The deck of a firefighting robot has a hatch 404 mm wide and 507 mm long over its batteries. A foam seal under the removable cover keeps hose water out, but some will get past it. We need an upstand round the hatch that keeps this water on the deck.

Taking the hatch's centre and the deck's top as datum:
- An equipment tray, 320 x 549 mm, lies centred over the hatch, 2 to 5 mm above the deck. It must lift straight out.
- The cover's base plate lies 6.5 to 8.5 mm above the deck. Its centred opening is 414 x 561 mm, with 4 mm corners, and comes down over the upstand.
- Above that plate there is 30 mm of free height.

The deck is 2.5 mm structural steel, painted after welding. Two identical pieces shall close the ring: 240 a year.

The ring has to fit between the tray and the cover's opening, which leaves 6 mm at each end. That calls for thin sheet: 1.5 mm S235, which welds to the steel deck and is painted with it.

Each piece is a laser-cut strip folded twice into a U, 409 mm wide outside with legs of 278.5 mm. Two of them butt at the middle of the long sides, so there are only two upright joints to weld and no corner seams.

Outside, the ring measures 409 x 557 mm. That clears the cover's opening by 2.5 mm at the sides and 2 mm at the ends. Inside, it stands 1 mm back from the hatch's long edges and 2.5 mm off the tray's ends. The bends have a 2 mm inside radius.

At 25 mm high it rises 16.5 mm above the cover's base plate, so water lying on that plate doesn't spill in either.

CAD program (build123d, mm):

```python
"""Coaming. Two of these, butt-welded, keep what passes the cover's foam seal out of the hatch."""

import math
from build123d import *

COAMING, COAMING_H, COAMING_T, COAMING_BEND = (204.5, 213, 770), 25, 1.5, 2  # the upstand round the hatch, outside


def outline(*corners):
    """A face on XY from corners (x, y) or (x, y, radius)."""
    points, ends = [Vector(*c[:2]) for c in corners], []
    for k, (p, corner) in enumerate(zip(points, corners)):
        back, on = (points[k - 1] - p).normalized(), (points[(k + 1) % len(points)] - p).normalized()
        cut = corner[2] / math.tan(math.radians(back.get_angle(on)) / 2) if corner[2:] else 0
        ends.append((p + back * cut, -back, p + on * cut))
    arcs = [Edge.make_tangent_arc(*end) for end in ends if end[0] != end[2]]
    lines = [Edge.make_line(a[2], b[0]) for a, b in zip(ends, ends[1:] + ends[:1]) if a[2] != b[0]]
    face = Face(Wire(arcs + lines))
    return face if face.normal_at().Z > 0 else -face


def folded(path, t, radius):
    """The section of a bent sheet: its one face follows the path, the metal lies on the left."""
    points = [Vector(p) for p in path]
    lefts = [(b - a).normalized().rotate(Axis.Z, 90) for a, b in zip(points, points[1:])]
    outer, inner = [path[0]], [tuple(points[0] + lefts[0] * t)[:2]]
    for p, m, n in zip(points[1:], lefts, lefts[1:]):
        q, convex = p + (m + n) * (t / (1 + m.dot(n))), m.cross(n).Z > 0
        outer.append((p.X, p.Y, radius + t * convex))
        inner.append((q.X, q.Y, radius + t * (not convex)))
    return outline(*outer, path[-1], tuple(points[-1] + lefts[-1] * t)[:2], *inner[::-1])


COAMING_LEG = (COAMING[2] - COAMING[1]) / 2
COAMING_PATH = [(-COAMING[0], 0), (-COAMING[0], -COAMING_LEG), (COAMING[0], -COAMING_LEG), (COAMING[0], 0)]

with BuildPart() as coaming:
    extrude(folded(COAMING_PATH, COAMING_T, COAMING_BEND), COAMING_H)

result = coaming.part
```
